One upright piston must move two gripper jaws equally and oppositely. Design the link, 60 a year. Datum: the axis, and the level of the jaws' drive pins, with the piston up.

The 8 mm pins lie fore and aft and move level, from 20.7 mm each side of the axis (piston down, jaws open) to 8 mm (up, closed). The piston's travel is 18 mm. Each jaw has a fork 10.4 mm wide round your part, and the jaws' undersides are 14 mm below the datum. Above, a channel 13 mm wide ends 26.5 mm up.

Below, a bronze gland with a 16.03 mm bore and a seal guides you from 33 to 53.5 mm down. The piston has a 16 mm seat, 61.5 mm down, with an O-ring and an M6 screw from beneath that reaches 10 mm in.

Thrust is 1,005 N at most. One jaw may touch first and take it all. Greased, half a million cycles a year.

A plate with two sloping slots gives the motion: 12.7 mm out for 18 mm up is 35.2° from upright. The slots are 8.15 mm wide and run 0.4 mm past each end, so the pins never stop the piston.

With the thrust shared, each pin presses with 502 / sin 35.2° = 872 N. On a 10 mm plate that is 87 N/mm, a contact stress near 900 MPa, so the part is 16MnCr5, milled and case hardened.

If one jaw touches first, the side force reaches 1,005 / tan 35.2° = 1,425 N, 33 mm above the gland. The thrust bends the shank the same way, since that one pin takes it up to 20.7 mm off the axis. Together that is 1,425 × 33 + 1,005 × 20.7 = 67,800 N mm, and the 68 N m bends a 16 mm shank to about 169 MPa. Plate and shank are therefore one piece, with no joint at that point.

The shank is ground to 15.96 mm and has a 20° lead-in for the seals. It begins 14.5 mm below the datum, just under the jaws. The plate's top at 26 mm clears the channel by 0.5 mm. The M6 thread stays soft.

The part in build123d (millimetres):

```python
"""Wedge cam."""

from math import atan2, cos, radians, sin, tan
from typing import NamedTuple
from build123d import *

TOP = (0, 0, 1)
BOTTOM = (0, 0, -1)
HANGING = (Align.CENTER, Align.CENTER, Align.MAX)
SIDES = (-1, 1)


class Holes(NamedTuple):
    """Equal holes that enter the face looking toward side. kind: drilled, tapped, reamed or bored."""

    side: tuple
    at: list
    d: float
    depth: float
    kind: str = "drilled"
    through: bool = False
    counterbore: tuple = (0, 0)
    onward: tuple = (0, 0)  # a smaller drilling that runs on: diameter, depth


G18 = 9.73
PITCH = {2: 0.4, 3: 0.5, 4: 0.7, 5: 0.8, 6: 1, 8: 1.25, 10: 1.5, G18: 0.907}
TAP_DRILL = {2: 1.6, 3: 2.5, 4: 3.3, 5: 4.2, 6: 5, 8: 6.8, 10: 8.5, G18: 8.8}
DRILL_POINT = 140
TAP_RUN_OUT = 1.6  # pitches drilled past a blind thread
REAM_STOCK, REAM_RUN_OUT = 0.2, 1
LEAD_IN = 0.5
SLIP = 0.04  # play of a located or guided part, off the shaft
RAMP_L, RAMP_SLOPE = 2, tan(radians(20))  # lead-in that an O-ring passes, ISO 3601-2
JAW_STROKE = 12.7
CAM_STROKE = 18
BODY_W = 58
BODY_H = 84
GRIP_FLOOR = 20
HEAD_H = 54
SLOT_FLOOR = 11.5
PIN = (8, 20)
PIN_X, PIN_Z = 8, 14  # in the closed jaw
CAM_T = 10
ROOT_R = 0.5  # against cracks in the quench
CAM_RIM, CAM_WAIST, SHANK_D = 8, 13, 16
CAM_SHOULDER = PIN_Z + 0.5  # the shank stays under the jaws
CAM_SLOT_W, CAM_OVERRUN = PIN[0] + 0.15, 0.4
CAM_ANGLE = atan2(JAW_STROKE, CAM_STROKE)
CAM_Z = BODY_H + SLOT_FLOOR + PIN_Z - CAM_STROKE
GRIP_PISTON_H, SHANK_SINK = 18, 8
SHANK_END = GRIP_FLOOR + GRIP_PISTON_H - SHANK_SINK - CAM_Z
SHANK_THREAD = Holes(BOTTOM, [(0, 0, SHANK_END)], 6, 14, "tapped")


def pose(origin, axis=TOP, x=None):
    """The place at origin whose z runs along axis."""
    return Plane(origin, x_dir=x, z_dir=axis).location


def step(point, way, distance):
    return tuple(p + w * distance for p, w in zip(point, way))


def core_size(h):
    """Diameter and depth of the drilling that a hole starts from."""
    if h.kind == "tapped":
        return TAP_DRILL[h.d], h.depth + (0 if h.through else TAP_RUN_OUT * PITCH[h.d])
    if h.kind == "reamed":
        return round(h.d - REAM_STOCK, 1), h.depth + (0 if h.through else REAM_RUN_OUT)
    return h.d, h.depth


def point_length(d):
    return d / 2 / tan(radians(DRILL_POINT / 2))


def drilling(d, depth, pointed=True):
    Cylinder(d / 2, depth, align=HANGING, mode=Mode.SUBTRACT)
    if pointed:
        with Locations((0, 0, -depth)):
            Cone(0, d / 2, point_length(d), align=HANGING, mode=Mode.SUBTRACT)


def holes(*patterns):
    for h in patterns:
        with Locations(*[pose(p, h.side) for p in h.at]):
            drilling(*core_size(h), pointed=not h.through and h.kind != "bored")
            if h.kind in ("tapped", "reamed"):
                drilling(h.d, h.depth, pointed=False)
            if h.kind in ("reamed", "bored"):
                Cone(h.d / 2 - LEAD_IN, h.d / 2 + LEAD_IN, 2 * LEAD_IN, align=HANGING, mode=Mode.SUBTRACT)
            if h.counterbore[0]:
                drilling(*h.counterbore, pointed=False)
            if h.onward[0]:
                drilling(*h.onward)


def outline(corners):
    """A face from corners (u, v) or (u, v, radius)."""
    with BuildSketch() as sketch:
        Polygon(*[c[:2] for c in corners], align=None)
        for u, v, r in [c for c in corners if len(c) == 3]:
            fillet(sketch.vertices().sort_by_distance((u, v, 0))[0], r)
    return sketch.sketch


def mirrored(half):
    """The whole outline from its half at +u."""
    return half + [(-c[0], *c[1:]) for c in reversed(half)]


def turned(profile, mode=Mode.ADD):
    """Revolves a half section of (diameter, z) about z."""
    revolve(Plane.XZ * outline([(d / 2, z) for d, z in profile]), Axis.Z, mode=mode)


def ramped(d, z, way, side=1, length=RAMP_L):
    """Section of an O-ring's lead-in, from the end z along way (1 or -1) to the diameter d; side is -1 for a bore."""
    return [(d - 2 * side * length * RAMP_SLOPE, z), (d, z + way * length)]


def cam_flank(z):
    return PIN_X + CAM_RIM / cos(CAM_ANGLE) + z * tan(CAM_ANGLE)


CAM_NECK = cam_flank(-CAM_WAIST)
CAM_OUTLINE = mirrored([(CAM_NECK, SHANK_END), (CAM_NECK, -CAM_WAIST, 8), (cam_flank(CAM_STROKE + CAM_RIM), CAM_STROKE + CAM_RIM, CAM_RIM)])
SHANK = [*ramped(SHANK_D - SLIP, SHANK_END, 1), (SHANK_D - SLIP, -CAM_SHOULDER)]
CAM_WAYS = [(s * sin(CAM_ANGLE), cos(CAM_ANGLE)) for s in SIDES]
CAM_SLOTS = [(step((s * PIN_X, 0), way, -CAM_OVERRUN), step((s * (PIN_X + JAW_STROKE), CAM_STROKE), way, CAM_OVERRUN)) for s, way in zip(SIDES, CAM_WAYS)]

with BuildPart() as part:
    extrude(Plane.XZ * outline(CAM_OUTLINE), SHANK_D / 2, both=True)
    with BuildSketch(Plane.YZ):  # thinned to run in the jaws' forks
        with Locations(*[(s * (CAM_T + SHANK_D) / 2, -CAM_SHOULDER) for s in SIDES]):
            RectangleRounded(SHANK_D, HEAD_H, ROOT_R, align=(Align.CENTER, Align.MIN))
    extrude(amount=BODY_W, both=True, mode=Mode.SUBTRACT)
    with BuildSketch(Plane.XZ):
        for low, high in CAM_SLOTS:
            SlotCenterPoint((Vector(low) + Vector(high)) / 2, high, CAM_SLOT_W)
    extrude(amount=CAM_T, both=True, mode=Mode.SUBTRACT)
    split(bisect_by=Plane.XY.offset(-CAM_SHOULDER))
    turned([(0, SHANK_END), *SHANK, (0, -CAM_SHOULDER)])
    holes(SHANK_THREAD)

result = part.part
```
